This is the right side wall of a drone's nose cage, which may hit branches. It ties two neighbours together, the guard and a bridge, and shields a voltage regulator, which needs air. Distances are forward of the aircraft's centre; heights are from the deck.

The wall lies flat on faces 10 mm right of the centre plane. Three 2.2 mm tapping screws hold it:
- to the guard's nose post, 61.5 forward and 6 below;
- to a block on the guard, 76 forward and 12 below;
- to a bridge that carries a 2 g radio receiver, 83 forward and 2.5 above.

The regulator sits inside, 67 to 87 forward and 3 to 9 below the deck. The guard's rings have their top 15.5 mm below the deck, so stay above that. The main plate, from the deck to 3 mm below it, reaches 58 forward and 14.5 to each side, so stay ahead of that. Loads are knocks in flight and rotor vibration. Ten a year, used outdoors.

A flat wall with three holes is sheet work. I rout it from 2.5 mm 6061 aluminium, which dents where a printed wall this thin could crack, then tumble and anodise it.

The outline follows the three screws: about 32 mm long and 22 mm high, with its lower edge 15.2 mm below the deck, just clear of the rings, and its rear edge 58.5 mm forward, just clear of the main plate. All corners are rounded by 2 mm, so a branch slides off.

A window opens most of the middle, which saves weight and gives the regulator air. What remains is a frame round the three screws. Its lower strip is 3.2 mm wide at the inner face. The window steps up round the middle screw and leaves 2.6 mm of metal beside that hole. Its corners have 1.5 mm radii, which the cutter can follow.

The outer edges carry a 0.5 mm bevel. The holes are 2.6 mm, clear of the screws, which bite only in the plastic behind.

The model, in FreeCAD:

```python
"""Right side wall, lying flat with its bevelled outer face up.

x runs along the aircraft from its centre, with forward negative; y is the height from the deck.
z = 0 is the outer face, 12.5 mm right of the centre plane.
"""

import FreeCAD as App
import Part
from FreeCAD import Vector

CLEAR = {1.6: 1.9, 2: 2.4, 2.2: 2.6, 3: 3.4}
CHEEK_T = 2.5
CHEEK_BEVEL = 0.5
CHEEK_OUTLINE = [(-58.5, -1), (-80, 7), (-86.5, 5), (-90.5, -12), (-88, -15.2), (-74, -15.2), (-58.5, -9.5)]
CHEEK_WINDOW = [(-65, -2.6), (-77, 1), (-83, -2.5), (-86.5, -12), (-80.5, -12), (-78, -7.5), (-70, -8.5)]
CHEEK_SCREWS = [(-61.5, -6), (-76, -12), (-83, 2.5)]  # at the nose post, the guard's block and the bridge


def rounded_prism(points, radius):
    """Prism through the wall's thickness, with its upright edges rounded."""
    corners = [Vector(x, y, -CHEEK_T) for x, y in points]
    prism = Part.Face(Part.makePolygon(corners + corners[:1])).extrude(Vector(0, 0, CHEEK_T))
    return prism.makeFillet(radius, [e for e in prism.Edges if e.BoundBox.ZLength > CHEEK_T / 2])


plan = rounded_prism(CHEEK_OUTLINE, 2)
window = rounded_prism(CHEEK_WINDOW, 1.5)
cheek = plan.cut(window)
cheek = cheek.makeChamfer(CHEEK_BEVEL, [e for e in cheek.Edges if e.CenterOfMass.z > -0.01])
for x, y in CHEEK_SCREWS:
    cheek = cheek.cut(Part.makeCylinder(CLEAR[2.2] / 2, CHEEK_T + 2, Vector(x, y, -CHEEK_T - 1)))

result = cheek
Part.show(result)
```
